This cover closes a satellite receiver's housing, the highest point of a camera drone.

What it meets, measured from the centre of the seam, z up:
- A lower shell with an oval rim of 80 x 146 mm.
- Three seats in that shell, each recessed 1 mm: round 5.9 at (-20, -16), a slot of 5.9 x 6.7 along x at (20, -16), round 6.7 at (0, -46).
- From below, 2.2 mm tapping screws through those seats, with their tips at z = 6.5.
- The receiver's top, at z = -0.8.

It must let satellite signals through, shed dew, have no sharp edge, and come off for repair a few times in its life. Not more than 20 mm high. Yearly need: 30.

Signals rule out metal, and 30 covers a year don't pay for a mould, so this is sintered PA12, painted. The receiver stays below the seam, which leaves the shape free: a dome 13 mm high, flat only near the middle, so that water runs off and nothing catches. Its wall is 1.2 thick at the crown and the seam, and thins to 0.93 some 7 mm from the two long ends, which is still enough to sinter.

All fixing comes from inside, to keep the top closed. Three bosses of 5.6 mm grow down from the ceiling and end 1 mm below the seam, where they enter the recesses and place the lid. Their play is 0.3 mm in the round seat.

Pilot holes of 1.7 mm let the screws cut their own thread over 7.5 mm of nylon. They run on to z = 7.5, 1 mm past the tips, and stay blind under the dome.

The model, in CadQuery:

```python
"""GPS lid."""

import cadquery as cq

PUCK = (80, 146)
PUCK_WALL = 1.2
PUCK_CROWN = 13
PUCK_SEAT = 31
PUCK_SCREWS = ((-20, -16), (20, -16), (0, -46))
LID_BOSS = 5.6
LID_SPIGOT = 1
LID_PILOT = 1.7


def puck_half(height, flat, wall=0):
    """A half of the oval GPS housing from its seam to that height, as a solid; with wall, the room inside."""
    radius, rise = PUCK[0] / 2 - wall, height - wall
    half = (
        cq.Workplane("XZ")
        .lineTo(radius, 0)
        .ellipseArc(radius - flat, rise, 0, 90)
        .lineTo(0, rise)
        .close()
        .revolve(360, (0, 0, 0), (0, 1, 0))
    )
    stretch = cq.Matrix([[1, 0, 0, 0], [0, (PUCK[1] / 2 - wall) / radius, 0, 0], [0, 0, 1, 0]])
    return cq.Workplane(obj=half.val().transformGeometry(stretch))


skin = puck_half(PUCK_CROWN, PUCK_SEAT / 3)
room = puck_half(PUCK_CROWN, PUCK_SEAT / 3, PUCK_WALL)
clip = puck_half(PUCK_CROWN, PUCK_SEAT / 3, PUCK_WALL / 2)

screws = cq.Workplane("XY").pushPoints(PUCK_SCREWS)
bosses = screws.circle(LID_BOSS / 2).extrude(14).intersect(clip)
spigots = cq.Workplane("XY").pushPoints(PUCK_SCREWS).circle(LID_BOSS / 2).extrude(-LID_SPIGOT)
pilots = cq.Workplane("XY").pushPoints(PUCK_SCREWS).circle(LID_PILOT / 2).extrude(15 / 2, both=True)

result = skin.cut(room).union(bosses).union(spigots).cut(pilots)
```
